Design the block that swings in a robot's forearm fork and houses the last motor. Its swing axis lies along y; the tool axis runs down, −z, through the same centre.

- Fork: gap 100 mm, centred; its floor is 105 from the swing axis. A 4 mm setting pin through its +y arm, 56 from that axis, enters the block at z 56 when the tool points straight out along the forearm.
- Swing gear: 80 mm output, face y −44, eight M5 threads on 64, and a 4 mm dowel on the same circle at +x. Only the +y side is open for its screws (8.5 mm heads).
- Bearing: 78 mm outside, y 37 to 47; its ring must be free to slide.
- Cable guide: 75.06 mm flange, pressed in against a ledge at y 31.
- Motor: 60 square and 98 long, from z −68 up; flange 7 thick, then screw heads 5 high.
- Tool-gear housing: 96 mm, joint at z −80, eight M3 screws on 87, and a 4 mm dowel on the same circle at +y. A 79 mm adapter enters the body from it.
- Inspection: a port into the motor room on the −x side, shut by an M10 x 1 taper plug.

The swing gear peaks at 157 N m. Wet grinding dust outside. 300 a year, as light as possible.

The motor room makes this a hollow block, so it is sand cast in A356 round one core, treated to T6 and machined from four sides.

Round bosses on both sides end at y ±47, 3 mm inside the fork. Between them the body has a 66 mm radius, then runs out square toward the joint, with walls of 8 to 9 mm. They thin to about 7 mm round the bore from below, and to about 5 mm beside the corners of the motor room.

Three steps are cut from +y on one axis: the bearing seat, the guide's seat and a 73 mm bore down to y −37. The gear's screws go in that way. Their heads reach 32 + 4.25 = 36.25 mm from the axis, just inside the bore, and clamp a wall 7 mm thick. The bearing seat is 10.5 mm deep, so the ring has 0.5 mm to slide.

From below, a 79 mm bore runs up to z −54. It guides the adapter and clears the motor's flange and screw heads, so they don't depend on the cast surface.

The part in build123d (millimetres):

```python
"""Wrist body. J5 is the swing axis, J6 the tool axis, and the cuff is the tool-gear housing."""

import functools
import math
from typing import NamedTuple
from build123d import *

DRAFT = 1
EDGE = 0.5
TIGHT = 0.02
FLOAT = 0.5
PITCH = {3: 0.5, 4: 0.7, 5: 0.8, 6: 1, 8: 1.25, 10: 1.5, 12: 1.75, 20: 2.5}
TAP_DRILL = {3: 2.5, 4: 3.3, 5: 4.2, 6: 5, 8: 6.8, 10: 8.5, 12: 10.2, 20: 17.5}
CLEARANCE = {3: 3.4, 4: 4.5, 5: 5.5, 6: 6.6, 8: 9, 10: 11, 12: 13.5, 20: 22}
COUNTERBORE = {3: 6, 4: 8, 5: 9.5, 6: 11}
DOWEL_D = 6
WRIST_DOWEL = (4, 10)
SMALL_ZERO_PIN = 4
PLUG_M = 10
PLUG_PITCH = 1


def polar(radius, angle, centre=(0, 0)):
    return centre[0] + radius * math.cos(math.radians(angle)), centre[1] + radius * math.sin(math.radians(angle))


def circle(pcd, count, centre=(0, 0), start=0.5):
    """A bolt circle that starts half a pitch off its first axis."""
    return [polar(pcd / 2, (k + start) * 360 / count, centre) for k in range(count)]


SMALL_FRAME = 60
SMALL_FLANGE = 7
J6_MOTOR_L = 98
J5_ZERO_R = 56
J5_FACE = -44
J5_OUTPUT_D = 80
J5_OUT_BOLTS = circle(64, 8)
J5_OUT_DOWEL = [(32, 0)]
J5_BEARING = (60, 78, 10)
J5_BEARING_Y = 37
GUIDE_Y = (31, 57)
GUIDE_FLANGE = (75, 4.5)
HAND_R, HAND_Y, HAND_BOSS_D, HAND_BOSS_Y, HAND_WALL, HAND_SEAT = 66, 37, 96, 47, 9, -37
SNOUT_D = 96
SNOUT_Z = -80
CHIN_W, CHIN_Z = 100, -72  # the body runs out square toward the cuff
CUFF_BOLTS, CUFF_DOWEL = circle(87, 8), [(0, 43.5)]
J6_FLANGE = (79, 10)
J6_MOTOR_Z = -68
J6_SEAT_FLOOR = J6_MOTOR_Z + SMALL_FLANGE + 7  # the snout is bored past the motor's flange and the heads of its screws
CHIN_ROOM_W, CHIN_FLOOR = 86, J6_MOTOR_Z + 6  # the chin is cored out to an even wall
WAYS = {"+X": (1, 0, 0), "-X": (-1, 0, 0), "+Y": (0, 1, 0), "-Y": (0, -1, 0), "+Z": (0, 0, 1), "-Z": (0, 0, -1)}


def point(way, level, at=(0, 0)):
    """level is the coordinate along way's axis; at gives the other two in the order x, y, z."""
    xyz = list(at)
    xyz.insert("XYZ".index(way[1]), level)
    return Vector(*xyz)


def spot(way, level, at=(0, 0)):
    """A place on a face, with z out of the face."""
    return Plane(point(way, level, at), (0, 1, 0) if way[1] == "X" else (1, 0, 0), WAYS[way]).location


def spots(way, level, pattern):
    return [spot(way, level, at) for at in pattern]


def broken(profile, edge=EDGE):
    """A closed profile of (diameter, z), anticlockwise, with its outside corners chamfered. A third number is that corner's own chamfer."""
    out = []
    for k, (d, z, *own) in enumerate(profile):
        here = Vector(d / 2, z)
        before, after = (Vector(p[0] / 2, p[1]) - here for p in (profile[k - 1], profile[(k + 1) % len(profile)]))
        size = own[0] if own else edge
        if d and size and after.normalized().cross(before.normalized()).Z > 0.9:
            out += [(2 * p.X, p.Y) for p in (here + before.normalized() * size, here + after.normalized() * size)]
        else:
            out.append((d, z))
    return out


def outline(points, plane=Plane.XY, radius=0):
    with BuildSketch(plane) as sketch:
        Polygon(*points, align=None)
        if radius:
            fillet(sketch.vertices(), radius)
    return sketch.sketch


def section(profile, edge=EDGE):
    """The half section of a turned piece."""
    return outline([(d / 2, z) for d, z in broken(profile, edge)], Plane.XZ)


def disc(d, plane, at=(0, 0)):
    with BuildSketch(plane) as sketch:
        with Locations(at):
            Circle(d / 2)
    return sketch.sketch


def drawn(sketch, near, far):
    """A sketch on the parting plane y = 0, drawn with draft to y = near and y = far."""
    with BuildPart() as part:
        extrude(sketch, -near, dir=(0, -1, 0), taper=DRAFT)
        extrude(sketch, far, dir=(0, 1, 0), taper=DRAFT)
    return part.part


class Holes(NamedTuple):
    """A pattern of holes, drilled from the side way into the face at level."""

    way: str
    level: float
    at: list
    d: float
    depth: float
    kind: str = "drill"  # or "tap", "ream"
    through: bool = False
    sink: tuple = ()  # counterbore: diameter, depth
    fine: float = 0  # the pitch of a fine thread
    run: float = 0  # the tap drill runs on to this depth
    cone: float = 0  # diameter of a countersink
    frame: Location = Location()  # of a hole that stands at a slant

    @property
    def pitch(self):
        return self.fine or PITCH[self.d]

    @property
    def places(self):
        return [self.frame * place for place in spots(self.way, self.level, self.at)]


class Bore(NamedTuple):
    """A machined round seat, from the face at level down to floor."""

    way: str
    level: float
    floor: float
    d: float
    at: tuple = (0, 0)
    lead: float = EDGE
    island: float = 0  # diameter of a boss that stays in its middle


def tapped(way, level, at, m, depth, through=False):
    return Holes(way, level, at, m, depth, "tap", through)


def clear(way, level, at, m, depth, sink=0):
    return Holes(way, level, at, CLEARANCE[m], depth, "drill", True, (COUNTERBORE[m], sink) if sink else ())


def reamed(way, level, at, depth, d=DOWEL_D, through=False, tight=False):
    return Holes(way, level, at, d - TIGHT * tight, depth, "ream", through)


def plugged(way, level, at, depth):
    """A port through a wall, for a taper plug."""
    return tapped(way, level, [at], PLUG_M, depth, True)._replace(fine=PLUG_PITCH)


def pilot_drill(holes):
    """Diameter and full-diameter depth of the drill that goes first."""
    if holes.kind == "tap":
        return holes.d - holes.fine if holes.fine else TAP_DRILL[holes.d], max(holes.run, holes.depth + 2.5 * holes.pitch)
    return (round(holes.d - 0.2, 1), holes.depth + 1) if holes.kind == "ream" else (holes.d, holes.depth)


def sink_holes(d, depth):
    Cylinder(d / 2, depth, align=(Align.CENTER, Align.CENTER, Align.MAX), mode=Mode.SUBTRACT)


def drill(*patterns):
    for holes in patterns:
        with Locations(*holes.places):
            sink_holes(holes.d, holes.depth)
            if holes.kind != "drill" and not holes.through:
                sink_holes(*pilot_drill(holes))
            if holes.sink:
                sink_holes(*holes.sink)
            if holes.cone:
                Cone(0, holes.cone / 2, holes.cone / 2, align=(Align.CENTER, Align.CENTER, Align.MAX), mode=Mode.SUBTRACT)


def bore(*seats):
    for seat in seats:
        depth, place = abs(seat.level - seat.floor), spot(seat.way, seat.level, seat.at)
        mouth = [(seat.d, -seat.lead), (seat.d + 2 * seat.lead, 0)] if seat.lead else [(seat.d, 0)]
        revolve(place * section([(seat.island, -depth), (seat.d, -depth), *mouth, (seat.island, 0)], 0), Axis(place), mode=Mode.SUBTRACT)


PLUG_SEAT = 2 - HAND_R
HAND_BORES = {
    "J5 output seat": Bore("-Y", -HAND_BOSS_Y, J5_FACE, J5_OUTPUT_D),
    "bearing seat": Bore("+Y", HAND_BOSS_Y, J5_BEARING_Y - FLOAT, J5_BEARING[1]),
    "guide seat": Bore("+Y", J5_BEARING_Y - FLOAT, GUIDE_Y[0], GUIDE_FLANGE[0], lead=0),
    "screw seat": Bore("+Y", GUIDE_Y[0], HAND_SEAT, GUIDE_FLANGE[0] - 2, lead=0),
    "J6 seat": Bore("-Z", SNOUT_Z, J6_SEAT_FLOOR, J6_FLANGE[0]),
    "plug seat": Bore("-X", -HAND_R - 1, PLUG_SEAT, 26, lead=0),
}
HAND_HOLES = {
    "J5 output screws": clear("-Y", J5_FACE, J5_OUT_BOLTS, 5, HAND_SEAT - J5_FACE),
    "cuff screws": tapped("-Z", SNOUT_Z, CUFF_BOLTS, 3, 11),
    "output dowel": reamed("-Y", J5_FACE, J5_OUT_DOWEL, HAND_SEAT - J5_FACE, WRIST_DOWEL[0], True, tight=True),
    "cuff dowel": reamed("-Z", SNOUT_Z, CUFF_DOWEL, WRIST_DOWEL[1] / 2, WRIST_DOWEL[0], tight=True),
    "zero hole": reamed("+Y", HAND_Y, [(0, J5_ZERO_R)], 5, SMALL_ZERO_PIN),
    "inspection plug": plugged("-X", PLUG_SEAT, (0, 0), HAND_WALL - 1),
}


def hand_outline(radius, corner):
    """From the side: round about J5, and straight from there to the chin's corners."""
    touch = polar(radius, math.degrees(math.atan2(corner[1], corner[0]) + math.acos(radius / math.hypot(*corner))))
    with BuildSketch(Plane.XZ) as side:
        with BuildLine():
            ThreePointArc(touch, (0, radius), (-touch[0], touch[1]))
            Polyline((-touch[0], touch[1]), (-corner[0], corner[1]), corner, touch)
        make_face()
        fillet(side.vertices().group_by(Axis.Y)[0], 6)
    return side.sketch


@functools.cache
def wrist_body_body():
    with BuildPart() as part:
        add(drawn(hand_outline(HAND_R, (CHIN_W / 2, CHIN_Z)), -HAND_Y, HAND_Y))
        fillet(part.edges().group_by(Axis.Y)[0] + part.edges().group_by(Axis.Y)[-1], 4)
        add(drawn(disc(HAND_BOSS_D + 2, Plane.XZ), -HAND_BOSS_Y, HAND_BOSS_Y))
        revolve(section([(0, SNOUT_Z), (SNOUT_D, SNOUT_Z), (SNOUT_D, SNOUT_Z + 8), (SNOUT_D - 12, -10), (0, -10)], 0), Axis.Z)
    return part.part


@functools.cache
def wrist_body_room():
    with BuildPart() as part:
        extrude(hand_outline(HAND_R - HAND_WALL, (CHIN_ROOM_W / 2, CHIN_FLOOR)), SMALL_FRAME / 2 - 1, both=True)
        fillet(part.edges().group_by(Axis.Y)[0] + part.edges().group_by(Axis.Y)[-1], 3)
        with BuildSketch(Plane.XY.offset(CHIN_FLOOR)):
            Rectangle(SMALL_FRAME + 4, SMALL_FRAME + 4)
            Circle(J6_FLANGE[0] / 2 + 0.5, mode=Mode.INTERSECT)
        extrude(amount=J6_MOTOR_L)
    return part.part


with BuildPart() as part:
    add(wrist_body_body())
    add(wrist_body_room(), mode=Mode.SUBTRACT)
    bore(*HAND_BORES.values())
    drill(*HAND_HOLES.values())

result = part.part
```
